A sprue gripper hangs from an upright Ø9.97 mm post beside the spine of a robot tool, and this part holds the post. The spine is a 20 mm wide slotted profile; take its centre line and underside as datum. Its slot holds a nut with two M4 threads 8 mm apart along the spine, from 0.4 to 5.6 mm above the underside, in a slot 6.5 mm deep. The post's axis stands 43 mm from the centre line and must be settable at least 25 mm inward; the post itself must slide and turn when released. Its top is 1 mm below the underside. Along the spine, neighbours stand 19 and 25 mm from the nut's middle, and 30 mm is free below. Gripper and sprue pull with 3.3 N, up to 40 mm from the post. 300 are made yearly.

The load is small, so setting and grip decide the shape. A straight bar of 6061-T6, 69 × 16 × 14 mm, lies against the spine's underside.

Two parallel slots, 4.5 mm wide and 8 mm apart, pass the M4 screws. They let the bar move 28 mm inward and 4 mm outward. Two screws in line with the spine do not keep the bar square to it: while they are loose, the 0.5 mm of play in the slots lets it turn about 20° either way. It is therefore set with a square against the spine, and friction holds it. Tightened to 1.2 N m, the screws press with about 1.5 kN each and, 4 mm from the nut's middle and at a friction of 0.15, hold 1.8 N m; 3.3 N at 83 mm asks 0.27 N m. M4 × 20 screws pass 14 mm of bar and reach 6 mm into the slot, which fills the nut's thread without touching the floor.

The post runs in a reamed Ø10 mm bore and is held over 13 mm. A 1.5 mm slit runs from the bore out through the nose, and an M6 screw across it, 10 mm beyond the bore's axis, draws the bore shut. Loosening that one screw frees both height and turn. Between slots and bore 7.7 mm of metal stay solid.

The slit is cut last, so that the bore is reamed in a stiff piece.

The part in CadQuery (millimetres):

```python
"""Long clamp. x runs outward from the spine's centre line; z = 0 is the bar's mid-height, 7 mm below the spine's underside."""

import cadquery as cq

CLEARANCE = {4: 4.5, 5: 5.5, 6: 6.4}
LEAD_IN = 0.4  # chamfer on the bore's mouths
SHANK, CLAMP_W, SLIT, CLAMP_CORNER = 10, 16, 1.5, 2
PINCH, PINCH_OFFSET, CLAMP_NOSE = 6, 10, 15  # M6 screw and the clamp's end, from the bore
CLAMP_SCREWS = 8  # pitch of the two M4 in the double slot nut
LONG_REACH, LONG_T, LONG_SLOT_END = 43, 14, 28
LONG_TAIL, LONG_SLOT_START = 11, -4


def pinch_hole():
    """The pinch screw's hole along y, centred on the slit: clear on the -y side, tapped on the +y side."""
    plane = cq.Workplane("XZ", origin=(LONG_REACH + PINCH_OFFSET, 0, 0))
    clear = plane.circle(CLEARANCE[PINCH] / 2).extrude(CLAMP_W / 2)
    tapped = plane.circle(PINCH / 2).extrude(-CLAMP_W / 2)
    return clear.union(tapped)


# the bar, with its 10 mm bore and a lead-in at each end
clamp = (
    cq.Workplane(origin=(-LONG_TAIL, 0, 0))
    .box(LONG_TAIL + LONG_REACH + CLAMP_NOSE, CLAMP_W, LONG_T, centered=(False, True, True))
    .faces(">Z")
    .workplane(origin=(LONG_REACH, 0, 0))
    .hole(SHANK)
    .edges("%CIRCLE")
    .chamfer(LEAD_IN)
    .edges(">X and |Z")
    .fillet(CLAMP_CORNER)
)

# slots for the two M4 screws
clamp = (
    clamp.faces(">Z")
    .workplane(origin=((LONG_SLOT_START + LONG_SLOT_END) / 2, 0, 0))
    .pushPoints([(0, side * CLAMP_SCREWS / 2) for side in (1, -1)])
    .slot2D(LONG_SLOT_END - LONG_SLOT_START + CLEARANCE[4], CLEARANCE[4])
    .cutThruAll()
)

# slit from the bore to the nose, and the pinch screw across it
slit = cq.Workplane(origin=(LONG_REACH, 0, 0)).box(
    CLAMP_NOSE, SLIT, LONG_T, centered=(False, True, True)
)
clamp = clamp.cut(slit).cut(pinch_hole())

result = clamp
```
